A winch moves a robot's slides out and back by 200 mm. At each end of its shaft a drum winds in one cord while it pays out another. Positions are in mm inward from the shaft bearing's face.

- The shaft is 5.98 across, with a flat 2.5 from its axis. It gives 76 rpm, and 4.5 N m at stall; one drum may have to take all of it.
- The full travel should take 2 s or less.
- The cords are 1.2 thick. They arrive at 2.6 and 17.7, and each must lie in a single layer.
- Each cord's end is tied to the drum.
- The bearing's inner ring is 8.2 across. Only that ring may be touched.
- The drum must not rock on the shaft's flat.
- Two drums are needed a year.

At 76 rpm, a barrel of 30 mm winds the cord at 31.2 mm across: 125 mm/s, or 1.6 s for 200 mm. That is 2.04 turns. The two grooves are 6.5 and 7.5 mm wide and hold at least five turns side by side, so the cord never climbs on itself.

The bore is broached to a D and drives on the shaft's flat. If one drum takes 4.5 N m, the flat's edge sees roughly 180 MPa over the 28 mm of length that the lead-ins and the set screw's hole leave. Acetal or nylon would crush, and 6061-T6 holds. The set screw in the 16 mm hub only takes out the play.

Flanges 40 mm across keep the cords in. A 2.5 mm hole runs through flanges and middle land just above the barrel, and the cords are tied there. A nose 8 mm across and 0.5 long touches the bearing's inner ring alone.

The drum is turned from bar, which suits two pieces.

The part in OpenSCAD (millimetres):

```openscad
// Drum. z = 0 is the nose's end, 0.1 inward from the bearing's face; z runs inward.

$fn = 96;
eps = 0.01;

M4 = 4;
LEAD_IN = 0.8;  // chamfer where the shaft has to find the bore
BORE = 6;
FLAT = 2.5;
FLAT_PLAY = 0.02;
D_PILOT = 2 * FLAT;  // the bore is drilled so, then broached to a D
SPACER_D = 8;
NOSE = 0.5;
SPROCKET_HUB = 16;
DRUM_D = 40;
DRUM_BARREL = 30;
DRUM_GROOVES = [[1.5, 8], [15, 22.5]];
DRUM_L = 24;
DRUM_HUB = 8;
DRUM_EYE = 2.5;

// The outer line (r, z) of a turned piece from its lands (diameter, end), starting at z = 0.
function steps(lands) = [
    for (k = [0 : len(lands) - 1])
        each [
            [lands[k][0] / 2, k == 0 ? 0 : lands[k - 1][1]],
            [lands[k][0] / 2, lands[k][1]]
        ]
];

// A turned piece; its bore has a lead-in at both ends.
module turned(line, bore, lead) {
    r = bore / 2;
    end = line[len(line) - 1][1];
    rotate_extrude()
        polygon(concat(line, [[r + lead, end], [r, end - lead], [r, lead], [r + lead, 0]]));
}

// A broached bore that drives on the shaft's flat; the set screw only takes out its play.
module d_bore() {
    intersection() {
        circle(d = BORE);
        translate([-BORE, -BORE])
            square([BORE + FLAT + FLAT_PLAY, 2 * BORE]);
    }
}

module set_screw_hole(z, reach) {
    translate([0, 0, z])
        rotate([0, 90, 0])
            cylinder(d = M4, h = reach + eps);
}

DRUM_EYE_AT = [-(DRUM_D + DRUM_BARREL) / 4, 0];
DRUM_LINE = steps([
    [SPACER_D, NOSE],
    for (g = DRUM_GROOVES) each [[DRUM_D, g[0]], [DRUM_BARREL, g[1]]],
    [DRUM_D, DRUM_L],
    [SPROCKET_HUB, DRUM_L + DRUM_HUB]
]);

difference() {
    turned(DRUM_LINE, D_PILOT, LEAD_IN);
    translate([0, 0, -eps])
        linear_extrude(DRUM_L + DRUM_HUB + 2 * eps)
            d_bore();
    translate(DRUM_EYE_AT)
        cylinder(d = DRUM_EYE, h = DRUM_L + eps);  // the cords are tied here
    set_screw_hole(DRUM_L + DRUM_HUB / 2, SPROCKET_HUB / 2);
}
```
